A generator on a mower deck hangs its 54 mm pulley downward and is belted to a crankshaft 216 mm away; its mount must hold it 50 mm above the deck, let it move 6 mm either way to tension the belt, and keep fingers off the pulley and the belt's run (300 a year, wet and dusty). From the generator's axis, with y toward the crankshaft, its two M8 bolts lie at x ±52, and a 50 mm boss projects 3 mm below its seat. The belt runs 29 mm above the deck and widens from 54 to 104 mm at the crankshaft, and from a corner at (24, 46) a roofed stand covers it, with walls that run away at about 45° to both sides and end 54 mm above the deck as far as (52, 75) and (-52, 119), where their feet reach down to it; the belt carries 1.5 kW at 7,200 rpm.

Mount and guard can be one piece: a table whose legs close the pulley in. It is laser-cut from 4 mm S235, bent down on three sides and welded to the deck; the fourth side stays open for the belt.

The table is 148 mm wide, which leaves 22 mm outside each bolt. The legs make it 50 mm high.

Three slots run toward the crankshaft, each with 12 mm between its end centres. The two for the bolts are 8.5 mm wide. The middle one is 58 mm wide, so the pulley passes through with the generator, and the boss has room to move. It is 70 mm long, which leaves 16 mm in front of the pulley for the belt, 9.7 x 8 mm: as the sides are closed, the belt is laid on the pulley from above and let down with it.

The table roofs the belt as far as the stand. Its front edge is cut at a slant, from (50, 69) to (-50, 113), so that it passes under both walls of the stand with 4 mm to spare. Further out it runs along the stand's feet, 3 mm clear of them. These slits are 3 to 5 mm wide, for which ISO 13857 asks for up to 10 mm to the belt; it runs 12 mm under the roof.

The side legs run on to the stand too, to y = 85 and y = 129. If they ended at y = 40, with only a tongue 88 mm wide over the belt, gaps 41 and 82 mm wide and 46 mm high would stay open between them and the stand's feet, and fingers would reach the belt. The long legs leave 6 mm to the stand. ISO 13857 asks for 20 mm behind a gap of 6 to 8 mm, and the belt is over 22 mm away.

The reliefs at the two rear corners are 9 mm, 1 mm more than the bends take up. Reliefs of 12 mm would open the corners by 11 mm, about 50 mm from the pulley, where ISO 13857 asks for 100 mm. With 9 mm the gaps are 7 mm wide, and it asks for only 20 mm.

CAD program (OpenSCAD, mm):

```openscad
/* Generator bracket. Closes round the generator's pulley on three sides, and roofs and flanks the belt as far as the engine stand.
The origin lies on the generator's axis at the table's top, 50 above the deck; Y points to the crankshaft. */

$fn = 96;
eps = 0.01;

PLATE = 4;

DECK_TOP = 130;
GENERATOR_Z = 180;
GENERATOR_EARS = 104;

half = GENERATOR_EARS / 2 + 22;
wide = 48;
height = GENERATOR_Z - DECK_TOP;
back = 2 * PLATE;  // from a fold's sharp line to the start of its bend, whose inner radius is PLATE
right = 85;  // the side legs end here, 6 short of the engine stand's walls
left = 129;
relief = 9;  // keeps the rear corners' gaps to 7, too narrow for a finger to reach the pulley

function arc(r, from, to, steps = $fn / 4) =
    [for (i = [0 : steps]) let (a = from + (to - from) * i / steps) [r * cos(a) - back, r * sin(a) - back]];

// A bend and its leg along the sharp line from a to b, whose left is outside.
// They stop short of a and b by short.
module fold(a, b, short = [0, 0]) {
    translate([a[0], a[1], 0])
        rotate(atan2(b[1] - a[1], b[0] - a[0]))
            translate([short[0], 0, 0])
                rotate([90, 0, 90])
                    linear_extrude(norm(b - a) - short[0] - short[1])
                        polygon(concat(
                            [[-back - eps, 0]],
                            arc(back, 90, 0),
                            [[0, -height], [-PLATE, -height]],
                            arc(back - PLATE, 0, 90),
                            [[-back - eps, -PLATE]]
                        ));
}

module slot(separation, d) {
    hull()
        for (y = [-separation / 2, separation / 2])
            translate([0, y]) circle(d = d);
}

module top() {
    difference() {
        intersection() {
            // the front edge follows the stand's feet, and passes under its walls between them
            offset(r = -6) offset(delta = 6)
                polygon([
                    [-half, -wide], [half, -wide], [half, right + back],
                    [50, right - 16], [-50, left - 16], [-half, left + back]
                ]);
            translate([-half + back, -wide + back])
                square([2 * (half - back), wide + left + back]);
        }
        slot(12, 58);
        for (x = [-GENERATOR_EARS / 2, GENERATOR_EARS / 2])
            translate([x, 0]) slot(12, 8.5);  // the belt is tightened here
    }
}

union() {
    translate([0, 0, -PLATE]) linear_extrude(PLATE) top();
    fold([half, right], [half, -wide], [0, relief]);
    fold([half, -wide], [-half, -wide], [relief, relief]);
    fold([-half, -wide], [-half, left], [relief, 0]);
}
```
